Needed: the block that heats a 3D printer's nozzle to 260 °C and keeps it there. The datum is the joint where nozzle and feed tube butt together on the vertical filament axis.

- Nozzle from below and tube from above both have M7 x 1 threads: the nozzle's runs from 4.5 mm below the joint up to it, the tube's from the joint to 5.5 mm above.
- The nozzle's hexagon starts 6 mm below the joint; a steel shelf lies 8 mm above it.
- Heater: a 40 W cartridge, 6 mm across and 20 mm long. It must not work loose, and the owner must be able to change it.
- Sensor: an M3 stud, 4 mm long, that should read the nozzle's temperature.
- Leads of both leave on the same side.
- Warm-up should take a minute or two. The head carries the block, so keep it light.
- 20,000 a year.

Light, quick to warm and a good conductor: that is aluminium. The block is a length of 6061-T6 flat bar, sawn to 22 x 20 x 11 mm and then drilled, reamed and tapped in a jig. It weighs 10 g, and 40 W lifts it by 240 K in about 55 s, losses aside.

The 11 mm height runs from 5.5 mm below the joint to 5.5 mm above, clear of hexagon and shelf. The 20 mm width covers the whole cartridge, so no part of it heats air.

The cartridge's bore, 6.05 mm, lies 8 mm from the filament axis, with 1.5 mm of metal between it and the M7 thread. The sensor's bore lies on the other side, 6.2 mm from the axis. The 4 mm stud ends about 4 mm from that thread, so it reads near the nozzle.

An M3 set screw from below grips the cartridge. Its bore lies 1 mm above mid height, which gives the screw 3.5 mm of thread. From cold to 260 °C the aluminium bore outgrows the cartridge's steel sheath by about 0.01 mm, which slackens the screw, so it is tightened again hot, and likewise after each change of cartridge.

The model, in OpenSCAD:

```openscad
// Heater block. z is up; the joint of nozzle and tube lies at (25.5, -7, -50), and the leads leave toward -y.

$fn = 96;

SLIP = 0.05;
E_X = 31.5;
E_FACE = 1;
COOLER_W = 16;
NOZZLE_X = E_X - 6;
NOZZLE_Y = E_FACE - COOLER_W / 2;
TUBE_D = 7;
HOT_X = [NOZZLE_X - 9, NOZZLE_X + 13];
HOT_W = 20;
HOT_H = 11;
HOT_Z = -55.5;
CARTRIDGE_X = NOZZLE_X + 8;
CARTRIDGE_D = 6;
SENSOR_X = NOZZLE_X - 6.2;
eps = 0.01;

HOT_MID = HOT_Z + HOT_H / 2;
CARTRIDGE_Z = HOT_MID + 1;  // this leaves its set screw 3.5 of thread

y0 = NOZZLE_Y - HOT_W / 2;

// A hole through the block along y, centred on (x, z).
module hole_y(x, z, d) {
    translate([x, y0 - eps, z])
        rotate([-90, 0, 0])
            cylinder(d = d, h = HOT_W + 2 * eps);
}

// A hole of a given depth, up from the block's underside.
module hole_z(x, y, d, depth) {
    translate([x, y, HOT_Z - eps])
        cylinder(d = d, h = depth + eps);
}

difference() {
    translate([HOT_X[0], y0, HOT_Z])
        cube([HOT_X[1] - HOT_X[0], HOT_W, HOT_H]);

    // nozzle and tube
    hole_z(NOZZLE_X, NOZZLE_Y, TUBE_D, HOT_H + eps);

    // cartridge and sensor
    hole_y(CARTRIDGE_X, CARTRIDGE_Z, CARTRIDGE_D + SLIP);
    hole_y(SENSOR_X, HOT_MID, 3);

    // the cartridge's set screw
    hole_z(CARTRIDGE_X, NOZZLE_Y, 3, HOT_H / 2);
}
```
